Changing the blade of a tile saw takes two equal wrenches, one on the blade bolt's head (17 mm across flats, 6.4 mm high) and one on the spindle's 17 mm flats, which lie in a gap 10 mm wide; the bolt is tightened to 25 N m. Both wrenches hang side by side in a holder on the saw, in a vertical slot 16.5 mm wide and 6.6 mm deep that is open at top and bottom, and must not fall through it or rattle out while the saw is carried upright. They live in spray and slurry, and at two to a saw 8,000 are needed a year.

Two wrenches share a slot 6.6 mm deep, so each is 3 mm thick, which also slips easily into the gap at the spindle. A flat shape suits laser cutting.

The jaw is 17.3 mm wide. The thin plate makes it the critical place. At 25 N m the hexagon's corners press with about 25/0.0098 = 2,550 N on a prong. Some 11 mm further down, the prong is about 9.6 mm wide, and the bending stress there is near 600 MPa. Mild steel would spread open, so the wrench is 42CrMo4, hardened to 42 HRC. The jaw's inner corners have a 7 mm radius to keep the peak down.

The handle is 108 mm long and widens from 11 mm to 15 mm, so it drops through the slot. Above it, shoulders 26 mm wide rest on the holder. A 5 mm hole at the end lets it hang on a hook. Zinc flake protects against rust without the hydrogen that plating brings into hard steel.

The model, in OpenSCAD:

```openscad
// Wrench. 17 mm jaw, hardened; it hangs in the holder by its shoulders.

$fn = 96;

WRENCH_T = 3;
eps = 0.01;

// The corners (u, v, radius) of the outline's half at u >= 0
half = [
    [5.5, -108, 5],
    [7.5, 0, 0.8],
    [13, 0, 1],
    [19.5, 14, 14],
    [14, 34, 1],
    [8.65, 34, 1],
    [8.65, 14, 7],
];

// Each radius rounds a corner and its mirror image
corners = concat(
    half,
    [for (i = [len(half) - 1 : -1 : 0]) [-half[i][0], half[i][1], half[i][2]]]
);

function xy(c) = [c[0], c[1]];
function unit(v) = v / norm(v);

// Arc of radius r, tangent to the lines a-p and p-b
function corner_arc(a, p, b, r) =
    let (
        d1 = unit(p - a),
        d2 = unit(b - p),
        turn = atan2(d1[0] * d2[1] - d1[1] * d2[0], d1 * d2),
        start = p - d1 * r * tan(abs(turn) / 2),
        center = start + sign(turn) * r * [-d1[1], d1[0]],
        from = atan2(start[1] - center[1], start[0] - center[0]),
        n = ceil($fn * abs(turn) / 360)
    )
    [for (i = [0 : n]) center + r * [cos(from + turn * i / n), sin(from + turn * i / n)]];

function rounded(c) =
    let (n = len(c))
    [
        for (i = [0 : n - 1])
            each corner_arc(xy(c[(i + n - 1) % n]), xy(c[i]), xy(c[(i + 1) % n]), c[i][2])
    ];

module wrench() {
    difference() {
        linear_extrude(WRENCH_T)
            polygon(rounded(corners));

        translate([0, -101, -eps])
            cylinder(d = 5, h = WRENCH_T + 2 * eps);
    }
}

wrench();
```
